- Inside a robot's shoulder joint, nine cables and hoses cross the end of a spinning motor shaft. This part keeps them off it and is the lower half of their clamp.
- Datum: the shaft's axis, in the plane of the encoder's end face; z away from the motor, y up the arm.
- Shaft end: 39 across, flush with z = 0. Encoder: 68 across, with three M3 heads, 3 high, on a 61 circle at 30°, 150° and 270°.
- Fixing: two M4 threads at (±37.2, 21.5), in a face at z = −13. On that face an M5 screw head, 8.5 across and 5 high, stands to either side of each thread, 11.2 from it.
- The upper clamp half meets it at z = 7, on the same screws, round y = 31.
- Lines, x and diameter: −26/7, −19/6, −12/7, −4/8, 5/9, 13.5/7, 19.5/4, 24/4, 28.5/3.4.
- They lie still here; pull 30 N.
- It goes in through a 95 mm bore. 60 a year.

One piece has to be a shield, a comb with nine different grooves and two standing posts. Printed in PA12 powder, that costs little more than a plain plate and needs no mould. Nylon is also kind to cable jackets.

The shield is 2 mm thick and covers the encoder's full 68 mm. Under it a recess 42 mm across and 0.5 mm deep keeps the plastic 1 mm off the turning shaft. Three 6.5 mm holes clear the screw heads.

The posts are 10 mm across and reach 13 mm down to the fixing face, so the screws press on solid columns and not on the encoder. For that, the underside of shield and comb lies at z = 0.5: at z = 0 it would be right on the encoder, and a post printed 0.2 mm short would let the screws press on it. With the gap, such a post still leaves 0.3 mm.

The comb is a bar 66 × 10 mm, up to the split at z = 7. Each groove is centred on the split and is 0.4 mm smaller than its line, so closing the clamp squeezes thick and thin lines by the same amount. That is 12% of the thinnest but only 4% of the thickest, so they are not gripped alike: pull each line with 30 N in the first print, and line the groove of any that slips with rubber tape. The deepest groove has 2.2 mm below it. Narrow ears tie the posts to the bar and let the part slip through the bore off-centre.

The part in OpenSCAD (millimetres):

```openscad
// J2 guard. It covers the end of the J2 motor's shaft, and is the lower half of the harness's clamp; its posts stand on the web.

$fn = 96;
eps = 0.01;

CLEAR_M4 = 4.5;
CAP_HEAD_M3 = 5.5;  // ISO 4762
DRIVE_DOWELS_CIRCLE = 86;
MOTOR_END = 39;
MOTOR_BRAKE = 68;
MOTOR_SCREWS_CIRCLE = 61;
MOTOR_SCREWS_COUNT = 3;
MOTOR_SCREWS_START = 30;
BRAKE_LONG = 16;
ENCODER_LONG = 7;
GUARD = 2.5;  // the shield's top
GUARD_RELIEF = 1;
GUARD_GAP = 0.5;  // keeps the underside off the encoder, even if a post is a little short
GUARD_SCREWS = [30, 150];
GUARD_POST = 10;
COMB_Z = 31;
COMB = [66, 10];
SQUEEZE = 0.4;
STRAND_J2 = 9;
COMB_LANES = [  // x, strand diameter
    [-26, 7],         // J6
    [-19, 6],         // user
    [-12, 7],         // J5
    [-4, 8],          // J3
    [5, STRAND_J2],   // J2
    [13.5, 7],        // J4
    [19.5, 4],        // cartridge air
    [24, 4],          // valve air
    [28.5, 3.4]       // earth
];
WEB = 10;

COMB_SPLIT = GUARD + STRAND_J2 / 2;
foot = WEB - BRAKE_LONG - ENCODER_LONG;

function polar(r, degrees) = [r * cos(degrees), r * sin(degrees)];

GUARD_AT = [for (angle = GUARD_SCREWS) polar(DRIVE_DOWELS_CIRCLE / 2, angle)];

// A bar with a groove for each strand, a little too small for it. z = 0 is the J2 encoder's end; y runs up the arm.
module comb_half(low, high) {
    difference() {
        translate([0, COMB_Z, low])
            linear_extrude(high - low)
                offset(r = 2)
                    square([COMB[0] - 4, COMB[1] - 4], center = true);
        for (lane = COMB_LANES)
            translate([lane[0], COMB_Z, COMB_SPLIT])
                rotate([90, 0, 0])
                    cylinder(d = lane[1] - SQUEEZE, h = COMB[1] + 2 * eps, center = true);
    }
}

module comb_ears() {
    for (at = GUARD_AT)
        hull() {
            translate(at) circle(d = GUARD_POST);
            translate([sign(at[0]) * (COMB[0] / 2 + 1), COMB_Z]) circle(r = 3);
        }
}

module shield() {
    hull() {
        circle(d = MOTOR_BRAKE);
        for (way = [1, -1])
            translate([way * (COMB[0] / 2 - 3), COMB_Z - 2]) circle(r = 3);
    }
}

difference() {
    union() {
        translate([0, 0, GUARD_GAP])
            linear_extrude(GUARD - GUARD_GAP) shield();
        comb_half(GUARD_GAP, COMB_SPLIT);
        linear_extrude(COMB_SPLIT) comb_ears();
        for (at = GUARD_AT)
            translate([at[0], at[1], foot])
                cylinder(d = GUARD_POST, h = COMB_SPLIT - foot);
    }

    translate([0, 0, -eps])
        cylinder(d = MOTOR_END + 3, h = GUARD_RELIEF + eps);

    for (k = [0 : MOTOR_SCREWS_COUNT - 1])
        rotate(MOTOR_SCREWS_START + 360 * k / MOTOR_SCREWS_COUNT)
            translate([MOTOR_SCREWS_CIRCLE / 2, 0, 0])
                cylinder(d = CAP_HEAD_M3 + 1, h = GUARD + eps);

    for (at = GUARD_AT)
        translate([at[0], at[1], foot - eps])
            cylinder(d = CLEAR_M4, h = COMB_SPLIT - foot + 2 * eps);
}
```
